Please design the jaw that an air cylinder pushes against a sheet metal blank in a robot gripper. It bolts to the cylinder's slide, a steel bar 100 × 24 mm with two M5 threads, 8 mm deep, on its centre line 26 mm each side of the cylinder's axis.

On its other face the jaw carries two rubber pads, each 40 × 20 × 5 mm. Their centres are 55 mm each side of the axis, in line with the threads, and the 20 mm side lies along that line. Only the pads may touch the blank. The gripper's post stands 26 mm behind the axis, and the jaw slides past it.

At 0.6 MPa the cylinder pushes with 1,870 N, shared by the pads, several times a minute. Blanks are oily. We build 120 grippers a year.

The pads reach 65 mm from the axis, so the jaw is a plain bar 130 mm long. At 45 mm wide it leaves 2.5 mm beyond each end of the pads' 40 mm sides and stays 3.5 mm clear of the post.

The pads' centres lie beyond the slide's ends, so the jaw bends. Taking it as held only at the screws, each pad gives 935 N × 29 mm = 27 N m. With 10 mm of thickness and the screw recess taken off the width, 35 × 10² / 6 = 583 mm³, which makes 46 MPa. S235 has ample reserve, and a thinner jaw would press less evenly.

The two M5 heads are sunk 6 mm, 1 mm below the surface. Standing proud they would be as high as the 5 mm pads and would mark the sheet. Four millimetres of steel stay under each head.

It is sawn from flat bar and drilled on the mill, then blackened. The pads are glued on.

CAD program (build123d, mm):

```python
"""Moving jaw."""

from functools import cache
from types import SimpleNamespace as Sizes
from build123d import *

METRIC = {3: (0.5, 3.4, 6.5), 4: (0.7, 4.5, 8), 5: (0.8, 5.5, 10), 6: (1, 6.6, 11), 8: (1.25, 9, 14.5), 10: (1.5, 11, 18), 12: (1.75, 13.5, 20), 16: (2, 18, 32)}
JAW_BAR = (45, 130)
JAW_T = 10
X, Y, Z = Vector(1, 0, 0), Vector(0, 1, 0), Vector(0, 0, 1)
UP = (Align.CENTER, Align.CENTER, Align.MIN)


def facing(way, x=0, y=0, z=0):
    """The plane through a point that looks along way. Its own x is the piece's x, or y where it looks along x."""
    return Plane((x, y, z), x_dir=Y if abs(way.X) > 0.9 else X, z_dir=way)


def noted(part, kind, plane, **sizes):
    """Keeps a machined feature's sizes with the piece, for its program."""
    vars(part).setdefault("cuts", []).append(Sizes(kind=kind, plane=plane, **sizes))


def finished(part):
    shape = part.part
    shape.cuts = vars(part).get("cuts", [])
    return shape


def spun(outline, plane=Plane.XY):
    """A solid of revolution about the plane's z from corners (r, z) or (r, z, fillet radius)."""
    with BuildSketch(Plane.XZ) as half:
        Polygon(*[corner[:2] for corner in outline], align=None)
        for r, z, radius in [corner for corner in outline if len(corner) == 3]:
            fillet(half.vertices().sort_by_distance((r, z, 0))[0], radius)
    return plane * Solid.revolve(half.sketch.face(), 360, Axis.Z)


def hollowed(plane, points, outline):
    cutter = spun(outline)
    add([plane * Pos(*point) * cutter for point in points], mode=Mode.SUBTRACT)


def drill(part, plane, points, d, depth, above=0, kind="drill", through=True):
    """Plain holes. kind: "drill", "ream", or "sink" for a flat-bottomed counterbore."""
    point = 0.3 * d if kind == "drill" and not through else 0
    hollowed(plane, points, [(0, -depth - point), (d / 2, -depth), (d / 2, above), (0, above)])
    noted(part, kind, plane, points=points, d=d, depth=depth, above=above, through=through)


def counterbore(part, plane, points, size, depth, sunk=None, above=0):
    """Clearance holes for cap screws, with their heads sunk."""
    drill(part, plane, points, METRIC[size][2], size + 1 if sunk is None else sunk, above, "sink")
    drill(part, plane, points, METRIC[size][1], depth)


SLIDE_SCREWS = [(0, -26), (0, 26)]


@cache
def make_moving_jaw():
    with BuildPart() as part:
        Box(*JAW_BAR, JAW_T, align=UP)
        counterbore(part, facing(Z, z=JAW_T), SLIDE_SCREWS, 5, JAW_T)
    return finished(part)


result = make_moving_jaw()
```
